A sprung brass plunger takes 400 A of welding current off a turning table. It slides in a steel sleeve that must stay free of this current. The part wanted here guides the plunger and insulates it. Depths are from the sleeve's top.

- Sleeve: bore 48 mm, narrowed to 44 mm over the top 6 mm. Everything goes in from below.
- Plunger: stem 32 mm, with a 41 mm collar whose top normally stands at 16.
- Under the collar, a spring of 41 mm outside diameter, resting on an insulating nut at 82. It carries the same voltage as the plunger.
- If the shoe on top is removed, the collar must be caught at 12, against 120 N of spring force.
- Welding voltage up to about 100 V, metal dust, and warmth from the stem.
- The part must not turn or drop out when the nut is off.

The part must insulate, guide a moving stem and stand warmth, so I choose phenolic laminate, turned from tube.

It lines the sleeve from the top down to 81.5 mm, half a millimetre short of the nut, so collar and spring both run inside insulation. Outside it is 48.08 mm, a light press fit in the 48 mm bore that keeps it in place without the nut. The bore is 42 mm, which leaves a 3 mm wall and half a millimetre round the collar.

At the top the bore narrows to 32.3 mm over 12 mm of length. This cap guides the stem, and its underside catches the collar. A nose of 43.8 mm fills the sleeve's narrow mouth, and the shoulder below it rests against the sleeve's lip, so the spring can't push the bush out. At the top face, almost 6 mm of laminate separates stem and steel, ample for 100 V even with some dust. The shortest way along a surface is at the lower end: 3 mm across the bush's end face, from spring to sleeve. Dirty surroundings call for about 2.2 mm at 100 V, so this is enough too.

The model, in build123d:

```python
"""Insulating bush. z points up, and the sleeve's top is at z = 50: a depth d in the brief is z = 50 - d."""

from build123d import *

LEAD_IN = 0.5
SLEEVE_TOP = 50
SLEEVE_BORE, SLEEVE_LIP_D, SLEEVE_LIP = 48, 44, 6
LINER_BORE, LINER_END, LINER_CAP = 42, -31.5, 12
STEM_D = 32
STEM_PLAY = 0.3


def half_section(points):
    """The (radius, z) outline of a turned piece."""
    with BuildSketch(Plane.XZ) as section:
        with BuildLine():
            Polyline(*points, close=True)
        make_face()
    return section.sketch


seat, nose, guide = (SLEEVE_BORE + 0.08) / 2, (SLEEVE_LIP_D - 0.2) / 2, (STEM_D + STEM_PLAY) / 2
lip, cap = SLEEVE_TOP - SLEEVE_LIP, SLEEVE_TOP - LINER_CAP
with BuildPart() as bush:
    revolve(half_section([(LINER_BORE / 2, LINER_END), (seat, LINER_END), (seat, lip - LEAD_IN), (seat - LEAD_IN, lip), (nose, lip),
                          (nose, SLEEVE_TOP), (guide, SLEEVE_TOP), (guide, cap), (LINER_BORE / 2, cap)]), Axis.Z)

result = bush.part
```
